This is one side wall of the connection box behind a robot's base; it also carries the encoder backup battery, which must be changeable from outside, and a small circuit board inside. Take the lowest of three M4 threads in the base as origin; the others are 54 and 108 mm above it. The wall closes a bent 2 mm steel wrapper for good. The wrapper's outer line runs, as (back, up), through (4.5, 152.3), (76.5, 152.3), (146.5, 15), (135.5, -11), (93.5, -40) and (6.8, -40), with R 4 at its bends. Another sheet begins 19.5 mm in front of the origin. The battery drawer, 58 x 34 mm with two M3 screws 70 mm apart, is centred at (51.5, 89), long side level. The board's four M3 spacers stand on 60 x 34 mm round (53.5, 21). Loads are light; 300 a year.

The wall is welded to a steel wrapper and painted with it, so it is the same 2 mm DC01 sheet, laser-cut flat with no bends. Its outline follows the wrapper's outer face, R 4 corners included, which leaves an even outside corner to weld. The front edge runs 6.5 mm past the screw line and stays well clear of the next sheet.

Welding pulls the box slightly, so the three M4 screws get 5 mm holes. The drawer's opening is 59 x 35 mm, half a millimetre of play on each side.

A thread cut in 2 mm of sheet would give M3 only four turns, too few for a battery that is changed again and again. Two 4.2 mm holes therefore take self-clinching M3 nuts. The board's spacers are threaded themselves, so plain 3.4 mm holes are enough there, with their screws put in from outside.

CAD program (build123d, mm):

```python
"""Battery side. X points forward and Y up; the brief's origin, the lowest M4 thread, is at (-158.5, 61). Z = 0 is the outer face."""

import math
from typing import NamedTuple
from build123d import *

stock = 3  # on cast faces that are machined
lead = 0.5  # lead-in of seats and spigots
drum_top = 211
neck_back = -165
box_thick, box_bend = 2, 2
box_front = -152
box_gap = 0.3
box_hole = 5
box_top = drum_top + box_gap + box_thick
box_outline = [(-163, box_top), (-235, box_top), (-305, 76), (-294, 50), (-252, 21), (neck_back - box_gap, 21)]
box_screw_x, box_screw_z, box_screw_pitch = -158.5, 61, 54
board_screws = (60, 34)
board_spot = (-212, 82)
battery_size, battery_screws, battery_spot = (58, 34, 22), 70, (-210, 150)
screw_sizes = {3: (0.5, 3.4, 6, 5.5, 2.5), 4: (0.7, 4.5, 7.5, 7, 3), 5: (0.8, 5.5, 9.5, 8.5, 4), 6: (1, 6.6, 11, 10, 5),
               8: (1.25, 9, 14, 13, 6), 10: (1.5, 11, 17.5, 16, 8), 12: (1.75, 13.5, 20, 18, 10)}
clinch_sizes = {3: (4.2, 6.3, 1.5), 4: (5.4, 7.9, 2)}  # self-clinching nuts: hole, body, height


def top(z, x=0, y=0):
    return Plane((x, y, z), x_dir=(1, 0, 0), z_dir=(0, 0, 1))


def corners(wide, high, x=0, y=0):
    return [(x + a * wide / 2, y + b * high / 2) for a, b in ((1, 1), (-1, 1), (-1, -1), (1, -1))]


def pair(apart):
    return [(-apart / 2, 0), (apart / 2, 0)]


middle = [(0, 0)]


class Holes(NamedTuple):
    """Drilled holes; the plane's normal points out of the metal."""
    name: str
    plane: Plane
    spots: list
    d: float
    depth: float
    through: bool = True
    thread: float = 0
    pitch: float = 0
    thread_depth: float = 0
    sink: float = 0
    sunk: float = 0
    reamed: bool = False
    flat: bool = False
    point: int = 140


class Seat(NamedTuple):
    """A round recess with a flat floor, opened from a hole of diameter cored; above: metal that stands over its plane."""
    name: str
    plane: Plane
    d: float
    depth: float
    cored: float = 0
    fit: bool = True
    above: float = 0


class Flat(NamedTuple):
    """A milled face, wide x high, or round if high is 0; hole: what is left alone in the middle."""
    name: str
    plane: Plane
    wide: float
    high: float = 0
    cutter: float = 63
    over: float = stock
    hole: float = 0


def clearance(name, plane, spots, size, depth, sunk=0):
    return Holes(name, plane, spots, screw_sizes[size][1], depth, sink=screw_sizes[size][2] * bool(sunk), sunk=sunk)


def clinched(name, plane, spots, size, depth):
    return Holes(name, plane, spots, clinch_sizes[size][0], depth)


def machine(*features):
    """Cuts holes, seats and flats out of the part that is being built."""
    for f in features:
        if isinstance(f, Flat):
            with BuildSketch(f.plane) as swept:
                RectangleRounded(f.wide, f.high, f.cutter / 2 - 0.01) if f.high else Circle(f.wide / 2)
                if f.hole:
                    Circle(f.hole / 2, mode=Mode.SUBTRACT)
            extrude(swept.sketch, f.over + 0.3, dir=f.plane.z_dir, mode=Mode.SUBTRACT)
            continue
        r = f.d / 2
        if isinstance(f, Seat):
            mouth = [(r + lead, f.above + 0.3), (r + lead, 0), (r, -lead)] if f.fit else [(r, f.above + 0.3)]
            side, spots = [*mouth, (r, -f.depth), (0, -f.depth)], middle
        else:
            wide, long = (f.thread / 2, f.thread_depth) if f.thread else (f.sink / 2, f.sunk)
            point = 0 if f.through or f.flat else r / math.tan(math.radians(f.point / 2))
            if f.thread and f.through:
                side = [(wide, 0.3), (wide, -f.depth - 0.3), (0, -f.depth - 0.3)]
            else:
                end = -f.depth - 0.3 * f.through
                side = [*([(wide, 0.3), (wide, -long), (r, -long)] if wide else [(r, 0.3)]), (r, end), (0, end - point)]
            spots = f.spots
        cutter = Solid.revolve(Face(Wire.make_polygon([(a, 0, b) for a, b in [(0, side[0][1]), *side]])), 360, Axis.Z)
        add([cutter.moved(f.plane.location * Pos(x, y)) for x, y in spots], mode=Mode.SUBTRACT)


def polygon(plane, points):
    """A face through (x, y) or (x, y, corner radius)."""
    face = Face(Wire.make_polygon([p[:2] for p in points]))
    for x, y, r in (p for p in points if len(p) > 2):
        face = face.fillet_2d(r, [face.vertices().sort_by_distance((x, y, 0))[0]])
    return plane.from_local_coords(face if face.normal_at().Z > 0 else -face)


def oblong(plane, wide, high, r=0):
    return polygon(plane, [(*p, r) if r else p for p in corners(wide, high)])


box_rows = [(0, box_screw_z + k * box_screw_pitch) for k in range(3)]
box_side_outline = [(box_front, box_outline[0][1]), *((*p, box_bend + box_thick) for p in box_outline[1:-1]), (box_front, box_outline[-1][1])]
box_side_holes = Holes("box screws", top(box_thick, box_screw_x), box_rows, box_hole, box_thick)
board_post_holes = clearance("board posts", top(box_thick, *board_spot), corners(*board_screws), 3, box_thick)
battery_holes = clinched("battery nuts", top(box_thick, *battery_spot), pair(battery_screws), 3, box_thick)


def make_box_side():
    with BuildPart() as side:
        extrude(polygon(Plane.XY, box_side_outline), box_thick)
        machine(box_side_holes)
    return side.part


with BuildPart() as side:
    add(make_box_side())
    extrude(oblong(top(0, *battery_spot), battery_size[0] + 1, battery_size[1] + 1, 2), box_thick, mode=Mode.SUBTRACT)
    machine(board_post_holes, battery_holes)

result = side.part
```
